Smooth top panel for the back of an underwater robot, seen whenever it floats.

- Origin: centre line, at the crown of the back; y runs aft.
- It lies in a recess 3 mm deep and finishes flush with a surface of 1,100 mm radius, curved fore and aft only.
- Recess: from y −231 to 114.3. Half width 80.3 at both ends, 88.3 midway, on an arc.
- At the rear, a round tail cover of radius 87.7 about y 152 cuts into that outline. From 22 to 58 mm each side of the centre line its radius is only 85, which leaves a slot for air.
- Ledges at least 12 mm wide carry its long edges. They are open for 18 mm each way from the crown.
- The space below floods. Air must get out at the crown, on both sides.
- No pressure difference; sun, salt water and handling.
- No fastener may show.
- 60 a year.

A gloss surface curved one way only suits sheet: 3 mm black acrylic, laser-cut flat and then bent hot over a form. It fills the recess's depth and needs no paint.

Over 342 mm the curve bows by about 13.4 mm. Bent cold, the sheet would carry 3,000 × 3 / (2 × 1,100) = 4 MPa for good, pull at its glue and risk crazing. Bent hot, it lies in the recess unstressed.

The outline is 0.3 mm smaller than the recess, but for 1 mm at the front, 3 mm at the tail cover's air slots and 2.3 mm at the tips of the two rear horns. Glue on the ledges holds it, so no hole weakens the acrylic or shows.

Each long edge has a shallow bite at the crown, 36 mm long and 3 mm deep. It lies over the gap in the ledge and lets the air out at the highest point.

At the rear, the round cut leaves two horns. At full length they would be only 0.6 mm wide at their tips, where acrylic chips in bending and handling. So each ends 2 mm shorter, where it is 1.8 mm wide, and its corners are rounded to a radius of 1 mm.

CAD program (CadQuery, mm):

```python
"""Back panel, drawn in its place on the robot: the crown is at y = 48, z = 190.5."""

import math
import cadquery as cq

SIDES = (1, -1)
ARCH_R, ARCH_Y, ARCH_Z = 1100, 48, 190.5
BACK_END = 224
PANEL_X, PANEL_WAIST, PANEL_T, PANEL_FRONT, PANEL_END, NOTCH_Y, NOTCH_R = 80, 88, 3, -182, 162, 112, 88
VENT_W = 3
VENT_L = 36
TIP_CUT, TIP_R = 2, 1  # the rear horns end short and round


def arch_z(y, drop=0):
    return ARCH_Z - ARCH_R + math.sqrt((ARCH_R - drop) ** 2 - (y - ARCH_Y) ** 2)


def arch_point(y, drop=0):
    """The (y, z) point that lies drop under the arch, square to it at y."""
    y = ARCH_Y + (y - ARCH_Y) * (ARCH_R - drop) / ARCH_R
    return y, arch_z(y, drop)


def arched_sheet():
    """The bent sheet; its front edge is square to the sheet"""
    return (
        cq.Workplane("YZ")
        .moveTo(*arch_point(PANEL_FRONT))
        .threePointArc(arch_point(ARCH_Y), arch_point(BACK_END))
        .lineTo(*arch_point(BACK_END, PANEL_T))
        .threePointArc(arch_point(ARCH_Y, PANEL_T), arch_point(PANEL_FRONT, PANEL_T))
        .close()
        .extrude(PANEL_WAIST + 20, both=True)
    )


def panel_edge(y):
    """Half the panel's width at y."""
    half, bulge = (PANEL_END - PANEL_FRONT) / 2, PANEL_WAIST - PANEL_X
    radius = (half ** 2 + bulge ** 2) / (2 * bulge)
    return PANEL_WAIST - radius + math.sqrt(radius ** 2 - (y - PANEL_FRONT - half) ** 2)


def vented_panel():
    """A shallow bite in each edge lets the air out at the crown"""
    height = ARCH_Z + 1
    front = PANEL_FRONT - 1  # the sheet itself ends at PANEL_FRONT
    middle = (PANEL_FRONT + PANEL_END) / 2
    end = PANEL_END - TIP_CUT  # at full length the horns would be 0.6 wide, and chip
    return (
        cq.Workplane("XY")
        .moveTo(-panel_edge(front), front)
        .lineTo(panel_edge(front), front)
        .threePointArc((PANEL_WAIST, middle), (panel_edge(end), end))
        .lineTo(-panel_edge(end), end)
        .threePointArc((-PANEL_WAIST, middle), (-panel_edge(front), front))
        .close()
        .extrude(height)
        .moveTo(0, NOTCH_Y + NOTCH_R)
        .circle(NOTCH_R)
        .cutBlind(height)
        .pushPoints([(s * panel_edge(ARCH_Y), ARCH_Y) for s in SIDES])
        .slot2D(VENT_L, 2 * VENT_W, 90)
        .cutBlind(height)
        .faces(">Y")
        .edges("|Z")
        .fillet(TIP_R)
    )


result = vented_panel().intersect(arched_sheet())
```
